The table of our dispensing machine rides on two rails with two guide blocks each. The slide plate above has to clear the ball screw's supports, so it sits higher than the blocks. Fill that gap: one part per rail, 240 a year.

Put the datum midway between the two blocks of a rail, on the rail's seat. The blocks' centres are 60 mm to each side. Each is 69 mm long and 42 wide, its top is at 28 mm, and it has four M5 threads on a 32 x 32 mm square. The plate's underside is at 54 mm, and its screws come down through your part. In a hard stop each block sees about 700 N, up or down. Everything here brakes at 28 m/s2, so weight counts. All four blocks must stay level with each other.

The gap is 54 - 28 = 26 mm. One bar across both blocks is better than a separate packer on each, because a single cut then sets the height of the pair. The other two blocks sit under the second bar, so I mill both bars of a machine to height side by side in one clamping, and they stay together as a set.

I mill it from 6061 plate, 172 x 42 x 26 mm. That weighs about 0.5 kg; steel would be 1.4 kg, all of it thrown back and forth with the table. The load is small for the section: 700 N of lift is shared by four M5 screws, 175 N each.

The width matches the blocks. The length runs 10 mm past the outermost screws, which are at ±76 mm, so each block is supported over its whole thread pattern. Eight plain 5.5 mm holes let the screws pass from plate to block and clamp the stack together. The faces are anodised against handling and resin.

The part in CadQuery (millimetres):

```python
"""Y spacer."""

import cadquery as cq

SLIDE_Z = 54
CLEAR = {3: 3.4, 4: 4.5, 5: 5.5, 6: 6.6, 8: 9, 10: 11}

# A profile rail with its block
SCREW = 5
BLOCK = (69, 42, 28)
HOLES = (32, 32)

BLOCK_U = 60


def both(half):
    return (-half, half)


def corners(length, width, at=(0, 0)):
    return [(at[0] + a, at[1] + b) for a in both(length / 2) for b in both(width / 2)]


spacer = (
    cq.Workplane("XY", origin=(0, 0, BLOCK[2]))
    .box(2 * (BLOCK_U + HOLES[0] / 2 + 10), BLOCK[1], SLIDE_Z - BLOCK[2], centered=(True, True, False))
    .faces(">Z")
    .workplane(origin=(0, 0, SLIDE_Z))
    .pushPoints([p for u in both(BLOCK_U) for p in corners(*HOLES, (u, 0))])
    .hole(CLEAR[SCREW])
)

result = spacer
```
